Left half of a toy robot's gold blaster, with a light in its muzzle. Datum: the barrel's axis above the middle of the grip, on the plane where both halves meet. Places are (back, up).

- Right half: mirrors the outside. Two 2.6 × 8 screws come through it at (-13, -5.6) and (10.8, -2).
- Clear tip: 11.6 across, with a 13.2 flange 1.4 thick; the flange's back is at -35. It points forward.
- Lamp: 5 mm LED with a 5.8 flange, 1 thick, its back at -25. Two 1 mm wires lead to it through the grip and enter from behind at height -25.
- Robot's fist: takes a grip 16 long and 11.2 thick in all. A 5.5 post enters this half from the side at (0, -34.6).
- A child pulls the tip forward with 70 N.
- 100,000 a year.

Lamp and tip both have flanges, so the two halves simply close round them in half-round grooves, without glue. The 70 N pull bears on the ring between the tip's 13.2 mm flange and the 11.8 mm mouth: 27 mm², or 2.5 MPa. The muzzle is left solid round these seats.

The rest is hollow with 1.6 mm walls, which saves weight at the end of the arm and gives the wires their way up the grip. A notch in the grip's back edge lets them in.

This half carries the screw posts, which reach 1.2 mm past the joint into the other half and line the two up. The heads then lie on the right side only.

A 5.7 mm eye in the grip slips over the fist's post, so the blaster can't be drawn out of the closed hand. The material is ABS, plated gold. Ribs, rail and the 32 mm muzzle disc all draw sideways, so the tool needs no slides.

The part in CadQuery (millimetres):

```python
"""Blaster left."""

from math import radians, tan
import cadquery as cq

THIN_WALL = 1.6
SHELL_DRAFT = 2
BOSS_DRAFT = 0.7
BORE_DRAFT = 0.55
FAR = 45  # a level beyond every skin
PILOT = 2.05
POST = 5.5
SOCKET = 1.2
LAMP = 5
LAMP_FLANGE = 5.8
FIST_POST = (-79, -33)  # from the robot's shoulder, as is BLASTER_AT, the datum's place
BLASTER_AT = (-79, 1.6)
BLASTER_BLOCKS = (  # outline, half width
    (((-25.5, -10.5), (8, -11.8), (8, 3.6), (-25.5, 3)), 6.4),
    (((3.2, -11.2), (9, -11.2), (9, 4.4), (3.2, 4.4)), 7.7),
    (((6.6, -13), (13, -13), (15.5, -9), (14.5, 2), (9.5, 9.2), (6.6, 9.2)), 9.3),
    (((11, -11), (30, -9, 3), (32, -3, 2), (11, 1.5)), 5.4))
GRIP, GRIP_HALF = ((-8, -41.5, 5), (8, -41.5, 5), (8, -6), (-8, -6)), 5.6
BLASTER_RIBS = (-12.5, -9.5, -6.5, -3.5, -0.5)
BLASTER_RAIL, BLASTER_RAIL_HALF = (-4.5, -6, 18, 1.8, 0.6), 7.6  # middle, length, height and corner
MUZZLE = ((0, -22.5), (7.6, -22.7), (8, -24.3), (16, -24.9, 1.2), (16, -28, 1.2), (9.5, -28.4), (9.1, -33, 0.7), (8.2, -33.3), (7.9, -38.6, 1.3), (0, -39.2))  # radius, y
TIP = 5.8
TIP_FLANGE = 6.6
TIP_ROOT = -35
LAMP_Y = -25
GRIP_NOTCH = -25
BLASTER_SCREWS = ((-13, -5.6, 6.7), (10.8, -2, 8))


def slant(angle):
    return tan(radians(angle))


def outline(plane, corners, inset=0):
    """A pending wire through corners (u, v) or (u, v, radius), inset from them."""
    points = [cq.Vector(*corner[:2]) for corner in corners]
    face = cq.Face.makeFromWires(cq.Wire.makePolygon(points, close=True))
    for point, corner in zip(points, corners):
        if len(corner) > 2:
            nearest = min(face.Vertices(), key=lambda v: (v.Center() - point).Length)
            face = face.fillet2D(corner[2], [nearest])
    wire = face.outerWire()
    if inset:
        wire = wire.offset2D(-inset)[0]
    sketch = cq.Workplane(plane)
    return sketch.newObject([wire.moved(cq.Location(sketch.plane))]).toPending()


def peg(at, d, start, end, draft=BOSS_DRAFT):
    """A round boss or hole, d across at level start and widening by draft toward level end."""
    long = end - start
    return cq.Workplane(obj=cq.Solid.makeCone(
        d / 2, d / 2 + long * slant(draft), long, cq.Vector(start, *at[:2]), cq.Vector(1, 0, 0)))


def pilot(at, meet):
    """A post's pilot hole, with a lead-in."""
    return (
        cq.Workplane("ZX", origin=(meet, *at[:2]))
        .polyline([(0, 0), (PILOT / 2 + 0.3, 0), (PILOT / 2, 0.4),
                   (PILOT / 2 - at[2] * slant(BORE_DRAFT), at[2]), (0, at[2])])
        .close()
        .revolve(360, (0, 0, 0), (0, 1, 0))
    )


def blaster_blocks(inset=0):
    """Receiver, breech, tail and grip."""
    blocks = cq.Workplane("YZ")
    for corners, half in (*BLASTER_BLOCKS, (GRIP, GRIP_HALF)):
        body = outline("YZ", corners, inset).extrude(half - inset, taper=SHELL_DRAFT)
        blocks = blocks.union(body) if blocks.solids().size() else body
    return blocks


def blaster_bore():
    """Seats of the lamp and of the tip's flange."""
    lamp, flange, y = LAMP / 2 + 0.05, LAMP_FLANGE / 2 + 0.1, LAMP_Y
    return (
        cq.Workplane("ZY")
        .polyline([(0, y + 3), (2, y + 3), (2, y + 0.12), (flange, y + 0.1), (flange, y - 1.1), (lamp, y - 1.12), (lamp, y - 2.2),
                   (TIP - 0.2, y - 2.5), (TIP - 0.2, TIP_ROOT + 0.13), (TIP_FLANGE + 0.1, TIP_ROOT + 0.1),
                   (TIP_FLANGE + 0.1, TIP_ROOT - 1.5), (TIP + 0.1, TIP_ROOT - 1.53), (TIP + 0.1, -45), (0, -45)])
        .close()
        .revolve(360, (0, 0, 0), (0, 1, 0))
    )


def make_blaster_left():
    """The screws enter from the robot's right."""
    room = blaster_blocks(THIN_WALL)
    for at in BLASTER_SCREWS:
        room = room.cut(peg(at, POST, 0, FAR))

    muzzle = outline("ZY", MUZZLE).revolve(180, (0, 0, 0), (0, 1, 0))
    ribs = (
        cq.Workplane("YZ")
        .pushPoints([(y, 3.2) for y in BLASTER_RIBS])
        .placeSketch(cq.Sketch().rect(1.8, 2.6).vertices().fillet(0.6))
        .extrude(5.8, taper=SHELL_DRAFT)
    )
    y, z, long, high, corner = BLASTER_RAIL
    rail = (
        cq.Workplane("YZ", origin=(BLASTER_RAIL_HALF - 2, y, z))
        .placeSketch(cq.Sketch().rect(long, high).vertices().fillet(corner))
        .extrude(2, taper=SHELL_DRAFT)
    )
    part = blaster_blocks().union(muzzle).union(ribs).union(rail).cut(room).cut(blaster_bore())

    # The eye that sits on the fist's post, and the notch for the lamp's wires
    eye = [a - b for a, b in zip(FIST_POST, BLASTER_AT)]
    notch = cq.Workplane("YZ", origin=(-1, GRIP[1][0], GRIP_NOTCH)).rect(5, 4).extrude(2.6)
    part = part.cut(peg(eye, POST + 0.2, 0, FAR)).cut(notch)

    for at in BLASTER_SCREWS:
        part = part.union(peg(at, POST, -SOCKET, 0))
    for at in BLASTER_SCREWS:
        part = part.cut(pilot(at, -SOCKET))
    return part


result = make_blaster_left()
```
